- This part keeps the bearings of a robot's tool shaft in their housing and holds the oil seal in front of them.
- Datum: the shaft's axis, on the housing's front face.
- Housing face: 53 mm wide and 60 mm high, with four M4 threads at (±19, ±23).
- Bearing stack: it ends in a ring 37 mm inside and 47 mm outside, which stands 0.05 mm proud of the face and must be clamped.
- Seal: 30 x 40 x 7 mm, running on a 30 mm shaft.
- In front: a 50 mm flange turns with its rear face 11 mm from the housing.
- A reference mark is needed in the middle of the upper edge, to line up with one on the flange.
- Load: a 20 kg tool hanging straight down pulls with 196 N, and the shaft's bevel drive pushes outward with up to 550 N.
- 1,000 a year.

Eleven millimetres must hold the seal, a lip behind it and a running gap. I make the plate 9 mm thick: 7 mm for the seal's 40 mm seat and 2 mm for the lip, with 2 mm left to the turning flange.

The lip opens at 37 mm, so it covers the whole face of the proud ring. From 40 mm outward the ring is backed by the full thickness. The screws draw the plate down and nip the stack. The outward load, about 750 N together, is small beside that clamping. The proud ring can leave a gap of up to 0.05 mm between plate and housing, so that joint is closed with flange sealant, outside the ring, to keep the oil in.

C45 flat bar gives a stiff plate at this thickness. It is milled to 53 by 60 mm, to match the housing, with 6 mm corners. The M4 heads sit in counterbores 4.5 mm deep, clear of the flange. A 3 mm drilled dimple in the upper edge is the reference mark, and the seal's seat has a 0.5 mm lead-in.

The model, in FreeCAD:

```python
"""Bearing retainer. The origin is on the shaft's axis, 62 mm behind the housing's front face; z points out toward the flange and y up."""

import FreeCAD as App
import Part
from FreeCAD import Vector

CLEARANCE = {3: 3.4, 4: 4.5, 5: 5.5, 6: 6.6, 8: 9, 10: 11, 12: 13.5}
COUNTERBORE = {4: 8, 5: 10, 6: 11, 8: 15, 10: 18, 12: 20}


def four(u, v, about=(0, 0)):
    return [(about[0] + a * u, about[1] + b * v) for a, b in ((1, 1), (-1, 1), (-1, -1), (1, -1))]


MARK_D, MARK_DEPTH = 3, 0.6  # two drilled dimples face each other across each joint at its zero, and tell which motor turn is the first
TILT_HALF = 26.5
TILT_R = 30
TILT_NOSE = 62
FLANGE_SEAL_OUTSIDE, FLANGE_SEAL_WIDTH = 40, 7
RETAINER_T = 9
BOLT_SIZE = 4
BOLT_HEAD = TILT_NOSE + 4.5

start = TILT_NOSE
end = TILT_NOSE + RETAINER_T

piece = Part.makeBox(2 * TILT_HALF, 2 * TILT_R, RETAINER_T, Vector(-TILT_HALF, -TILT_R, start))
corners = [e for e in piece.Edges if abs(e.Length - RETAINER_T) < 1e-6]
piece = piece.makeFillet(6, corners)

# Seal seat with its lead-in chamfer, and the opening behind it
lead = 0.5
seal_r = FLANGE_SEAL_OUTSIDE / 2
cuts = [
    Part.makeCylinder(seal_r, FLANGE_SEAL_WIDTH, Vector(0, 0, end - FLANGE_SEAL_WIDTH)),
    Part.makeCone(seal_r, seal_r + lead, lead, Vector(0, 0, end - lead)),
    Part.makeCylinder(37 / 2, RETAINER_T, Vector(0, 0, start)),
]

# Counterbored screw holes
for u, v in four(19, 23):
    cuts.append(Part.makeCylinder(COUNTERBORE[BOLT_SIZE] / 2, end - BOLT_HEAD, Vector(u, v, BOLT_HEAD)))
    cuts.append(Part.makeCylinder(CLEARANCE[BOLT_SIZE] / 2, RETAINER_T, Vector(u, v, start)))

# Zero mark, drilled into the top edge
mark_z = end - 3.5
inward = Vector(0, -1, 0)
cuts.append(Part.makeCylinder(MARK_D / 2, MARK_DEPTH + 0.5, Vector(0, TILT_R + 0.5, mark_z), inward))
cuts.append(Part.makeCone(MARK_D / 2, 0, 0.3 * MARK_D, Vector(0, TILT_R - MARK_DEPTH, mark_z), inward))

for shape in cuts:
    piece = piece.cut(shape)

result = piece.removeSplitter()
Part.show(result)
```
